Job: carry a sampling needle up and down 60 mm, driven by a screw nut. Datum: needle axis at the slide's top face; (x, y) in mm, x right, y back.

Requirements
- Needle hub: 10-32 thread from above, 5.5 mm long; it seats 7 mm down. A 2.4 mm sleeve round the needle continues below.
- Guide: a bush 8.96 mm across and 31 mm long, upright at (19, 15).
- Nut: flange on top, barrel 10.2 mm across at (10.5, 35), M3 screws at (2.5, 35) and (18.5, 35).
- A 5 mm rod passes at (0, 10.5). The top face lifts it by a 9 mm clip.
- A 3 mm flag pin stands at (21.3, 7).
- Room: a fixed block fills x below -7 behind y = 23, and a hood stands at x = 28. The slide must be lower than the bush.
- Up to 20 N along the needle; splashes of dilute acid.
- 800 a year.

Needle, guide and nut all hang on this slide, and their axes must stay parallel. I mill it from 6061-T6 in two set-ups and anodise it against splashes.

The height is 14 mm. The upper 7 mm is the needle's threaded port, whose floor sets the needle's height. The lower 7 mm is a 2.5 mm bore that steadies the 2.4 mm sleeve.

The needle stands √(10.5² + 35²) = 36.5 mm from the screw, so 20 N tilts the slide with 730 N mm. The 31 mm bush takes this with about 730 / 31 = 24 N at each end. It is bonded into a 9 mm bore, since a press fit would close it on its rod.

The outline follows these points from x = -6 to 26.5. That leaves 1.5 mm to the hood, and about as much to the fixed block. The lifted rod has 0.25 mm of room all round, so the slide pulls it up without guiding it.

The part in build123d (millimetres):

```python
"""Needle slide. The needle's axis is x = y = 0, and the top face, the brief's datum, lies at z = 238."""

import math
from build123d import *

UP, DOWN, LEFT, RIGHT, FORE, AFT = (Vector(v) for v in ((0, 0, 1), (0, 0, -1), (-1, 0, 0), (1, 0, 0), (0, -1, 0), (0, 1, 0)))
CUT = Mode.SUBTRACT
SIDES = (-1, 1)
CORE = {3: 2.5, 4: 3.3, 5: 4.2, 6: 5, 8: 6.8, 16: 15, 4.83: 4.1, 6.35: 5.5}  # tap drills
CLEAR = {3: 3.4, 4: 4.5, 5: 5.5}
UNF_10_32 = 4.83
PORT_THREAD, PORT_FLOOR = 5.5, 7  # depths of a flat-bottom port for 1/4-28 or 10-32 fittings
NUT_BARREL = 10.2
NUT_CIRCLE = 16
FIT = 0.03  # the flag pin's seat is reamed so much under size, to grip it
Z_SCREW = (10.5, 35)
Z_ROD = (19, 15)
FOOT_ROD = (0, 10.5)
Z_FLAG = (21.3, 7)
NEEDLE_SLEEVE = 2.4
SLIDE_Z = (224, 238)


def level(z):
    return Plane.XY.offset(z)


def facing(point, way, across=None):
    """A place whose own z points that way."""
    way = Vector(way).normalized()
    return Location(Plane(Vector(point), x_dir=across or (AFT if abs(way.X) > 0.99 else RIGHT - way * way.X), z_dir=way))


def pair(middle, dx, dy):
    return [(middle[0] + s * dx / 2, middle[1] + s * dy / 2) for s in SIDES]


def on_level(points, z):
    return [Vector(x, y, z) for x, y in points]


def tan(degrees):
    return math.tan(math.radians(degrees))


def cornered(points):
    """A face through points (a, b) or (a, b, corner radius)."""
    face = Face(Wire.make_polygon([p[:2] for p in points]))
    for p in points:
        if len(p) > 2 and p[2]:
            face = face.fillet_2d(p[2], [face.vertices().sort_by_distance(p[:2])[0]])
    return face


def outline(points, mode=Mode.ADD):
    add(cornered(points), mode=mode)


def posts(points, way, d, length, draft=0, mode=Mode.ADD):
    """Round posts from these points that way; with draft they widen as they go."""
    low = Align.CENTER, Align.CENTER, Align.MIN
    with Locations(*[facing(p, way) for p in points]):
        if draft:
            Cone(d / 2, d / 2 + length * tan(draft), length, align=low, mode=mode)
        else:
            Cylinder(d / 2, length, align=low, mode=mode)


def holes(points, way, d, depth, draft=0):
    posts(points, way, d, depth, -draft, CUT)


def flat_port(mouth, way, size, passage, depth):
    """The needle's hub seats on its floor."""
    for d, deep in ((size, PORT_THREAD), (CORE[size], PORT_FLOOR), (passage, depth)):
        holes([mouth], way, d, deep)


def lead_in(points, way, d, size=0.4):
    """A chamfer at the mouth of each hole."""
    posts(points, way, d + 2 * size, size, -45, CUT)


def bored(points, way, d, depth, through=True):
    """A reamed seat with a lead-in at each mouth."""
    holes(points, way, d, depth)
    lead_in(points, way, d)
    if through:
        lead_in([Vector(p) + way * depth for p in points], -way, d)


low, high = SLIDE_Z
with BuildPart() as slide:
    with BuildSketch(level(low)):
        outline([(-6, -6, 3), (6, -6, 3), (26.5, 3, 3), (26.5, 22, 3), (23, 46, 5), (-2, 46, 5), (-6, 20, 3)])
    extrude(amount=high - low)
    bored(on_level([Z_ROD], high), DOWN, 9, high - low)
    bored(on_level([Z_FLAG], high), DOWN, 3 - FIT, high - low)
    bored(on_level([Z_SCREW], high), DOWN, NUT_BARREL + 0.1, high - low)
    holes(on_level(pair(Z_SCREW, NUT_CIRCLE, 0), high), DOWN, CLEAR[3], high - low)
    holes(on_level([FOOT_ROD], high), DOWN, 5.5, high - low)
    flat_port((0, 0, high), DOWN, UNF_10_32, NEEDLE_SLEEVE + 0.1, high - low)  # 10-32; its floor sets the needle's height

result = slide.part
```
